The crew carries a 5.6 kg aircraft with a hand under its belly, just behind the camera opening. The skin there is 0.6 mm plywood and needs backing from inside.

Datum: x aft from the opening's rear edge, y from the centre line.
- Two upright keels stand on the skin, with their inner faces at y = ±58.5 mm. Their feet end at x = 41.5 mm; behind that the keels run on, clear of the skin. The part is to pass the hand's load to them.
- The hand lifts with 55 N, spread over about 80 mm.
- Two slack 1.5 mm cords come up through 2.5 mm holes in the skin at x = 19.4 mm, y = 43 and 51 mm. Their knots need a firm seat. They carry no launch load.
- 60 a year.

This is a short beam between two keels, and a flat one will do. I laser-cut it from 3 mm birch plywood, which bonds to the plywood skin and keels with the same adhesive.

It is 36 mm long, which fits between the opening and the ends of the keels' feet, and 116.9 mm wide, which leaves 0.05 mm a side for glue. With 55 N spread over 80 mm the bending moment is 55 × (2 × 117 − 80) / 8 = 1,060 N mm. The section modulus is 36 × 3² / 6 = 54 mm³, so the stress is 20 MPa. The face grain must run from keel to keel: that way three-ply birch bears about 60 MPa, the other way only about 10, and the plate would break. A strip of bare skin of the same width would see about 490 MPa and break.

Two 2.5 mm holes continue those in the skin. A knot in 1.5 mm cord then pulls against 3 mm of plywood.

The part in build123d (millimetres):

```python
"""Grip plate. Backs the skin between the keels, where the launching hand carries the aircraft, and holds the cords' knots.
x = 0 is the plate's front edge, 5.4 mm behind the opening's rear edge; z = 0 is its face on the skin. The face grain runs along y."""

from build123d import *

GLUE = 0.05
PLY = 3
KEEL_Y = 58.5
GRIP_L = 36
CORD_HOLE = 2.5
CORD_ENDS = [(14, 51), (14, 43)]
LOW = (Align.CENTER, Align.CENTER, Align.MIN)
CUT = Mode.SUBTRACT

with BuildPart() as part:
    Box(GRIP_L, 2 * (KEEL_Y - GLUE), PLY, align=(Align.MIN, Align.CENTER, Align.MIN))
    with Locations(CORD_ENDS):
        Cylinder(CORD_HOLE / 2, PLY, align=LOW, mode=CUT)

result = part.part
```
